A pallet shuttle is kept straight in its lane by pads on the outer faces of its eight wheels, which touch the steel webs beside the rails, and 1,600 of these pads are needed a year. Measured from the wheel's outer face, the pad sits in a round recess 63.2 mm wide and 5 mm deep, with solid steel behind it outside a 34 mm hole in the middle; the web is 6 mm away when the shuttle runs centrally, and at least 2 mm must stay free on each side. It rubs with about 100 N at 0.8 m/s on dry, dusty steel, meets web edges at rail joints, and must be replaceable from outside with the wheel in place.

Rubbing dry on steel calls for a slippery plastic. Acetal does it: 100 N over the 59 mm face, less its six screw holes, is 0.039 MPa, and at 0.8 m/s that makes 0.03 MPa m/s, against about 0.1 that it bears.

The disc is 63 mm across and 8 mm thick: 5 mm lie in the recess, whose wall takes the drag, and 3 mm stand proud. That leaves 3 mm to the web. A 2 mm chamfer leads it over the edges at rail joints.

Six M3 screws on a 51 mm circle hold it to the solid steel. Their counterbores are 4.5 mm deep, so the heads lie 1.5 mm under the face. The disc is changed when 1 mm has worn off, before steel can touch steel.

It is turned and parted from bar, then drilled. For so plain a shape, a mould would gain little.

CAD program (OpenSCAD, mm):

```openscad
// Hub disc. z = 0 is its back, on the floor of the wheel's recess, 5 inside the wheel's outer face; z points out to the web.
// The wall of the recess takes its drag. Its screws lie 1.5 under the face, and it is changed when 1 has worn off.

$fn = 180;

HUB_D = 63;
HUB_PCD = 51;
HUB_T = 8;
HUB_LEAD = 2;
HUB_SCREW_SEAT = [6, 4.5];  // diameter, depth
HUB_SCREWS = 6;
CLEARANCE = 3.4;  // M3
eps = 0.01;

module ring(pcd, count) {
    for (k = [0 : count - 1])
        rotate([0, 0, 360 * k / count])
            translate([pcd / 2, 0, 0])
                children();
}

module blank() {
    rotate_extrude()
        polygon([
            [0, 0],
            [HUB_D / 2, 0],
            [HUB_D / 2, HUB_T - HUB_LEAD],
            [HUB_D / 2 - HUB_LEAD, HUB_T],
            [0, HUB_T]
        ]);
}

module screw_hole() {
    translate([0, 0, -eps])
        cylinder(d = CLEARANCE, h = HUB_T + 2 * eps);
    translate([0, 0, HUB_T - HUB_SCREW_SEAT[1]])
        cylinder(d = HUB_SCREW_SEAT[0], h = HUB_SCREW_SEAT[1] + eps);
}

difference() {
    blank();
    ring(HUB_PCD, HUB_SCREWS) screw_hole();
}
```
